Please design the first pinion of a camera tilt drive. Datum: the motor's axis, with z = 0 at the motor's front face.

The motor's knurled shaft is 0.7 mm in diameter and ends at z 2.85. It runs at up to 44,400 rpm and gives 0.08 mN m when stalled. The pinion drives a wheel of 40 teeth, module 0.3, 20 degrees, profile shift -0.3, on an axis 7.5 mm away, with teeth from z 1.6 to 2.7. The gear case's floor ends at z 1.05, and another wheel sweeps across the shaft's end from z 3.15. The motor is already in place when the pinion goes on, and there is no room for a screw. Light silicone grease; 200,000 a year.

Centre distance and module leave 2 x 7.5/0.3 - 40 = 10 teeth. A profile shift of +0.3 answers the wheel's -0.3 and strengthens the roots of so small a pinion.

The load is tiny: 0.08/1.5 = 0.05 N at the teeth. Noise and wear at 44,400 rpm matter more, so I choose acetal, moulded with its teeth.

It is pressed on. The bore is 0.67 mm on the 0.7 mm shaft, and the knurl bites into the plastic. About 0.88 mm of wall remains between bore and tooth root to bear the press fit.

The length is 1.35 mm, from z 1.55 to 2.9. That covers the wheel's whole face and clears the floor by 0.5 mm and the sweeping wheel by 0.25 mm.

The part in FreeCAD (millimetres):

```python
"""Motor pinion. Here z = 0 is its end toward the motor, 1.55 mm from the motor's front face."""

import math
import FreeCAD as App
import Part
from FreeCAD import Vector

MODULE, SHIFT, BACKLASH = 0.3, 0.3, 0.04
PINION_TEETH = 10
PINION_L = 1.35
TILT_SHAFT = 0.7


def polar(r, angle):
    return Vector(r * math.cos(math.radians(angle)), r * math.sin(math.radians(angle)), 0)


def teeth(count, shift):
    """Involute teeth, 20 degrees."""
    pitch = MODULE * count / 2
    base, root, tip = pitch * math.cos(math.radians(20)), pitch - MODULE * (1.25 - shift), pitch + MODULE * (0.95 + shift)
    involute = lambda r: math.tan(math.acos(base / r)) - math.acos(base / r)
    half = lambda r: math.degrees((MODULE * (math.pi / 2 + 2 * shift * math.tan(math.radians(20))) - BACKLASH) / (2 * pitch) + involute(pitch) - involute(max(r, base)))
    start, step = max(base, root), 360 / count
    flank = [start, (start + tip) / 2, tip]
    edges = []
    for k in range(count):
        mid = k * step
        right = [polar(r, mid - half(r)) for r in flank]
        left = [polar(r, mid + half(r)) for r in reversed(flank)]
        root_right = polar(root, mid - half(start))
        root_left = polar(root, mid + half(start))
        root_next = polar(root, mid + step - half(start))
        if root < start:
            edges.append(Part.LineSegment(root_right, right[0]).toShape())
        edges.append(Part.Arc(*right).toShape())
        edges.append(Part.LineSegment(right[-1], left[0]).toShape())
        edges.append(Part.Arc(*left).toShape())
        if root < start:
            edges.append(Part.LineSegment(left[-1], root_left).toShape())
        edges.append(Part.LineSegment(root_left, root_next).toShape())
    return Part.Face(Part.Wire(edges))


pinion = teeth(PINION_TEETH, SHIFT).extrude(Vector(0, 0, PINION_L))
pinion = pinion.cut(Part.makeCylinder((TILT_SHAFT - 0.03) / 2, PINION_L))

result = pinion
Part.show(result)
```
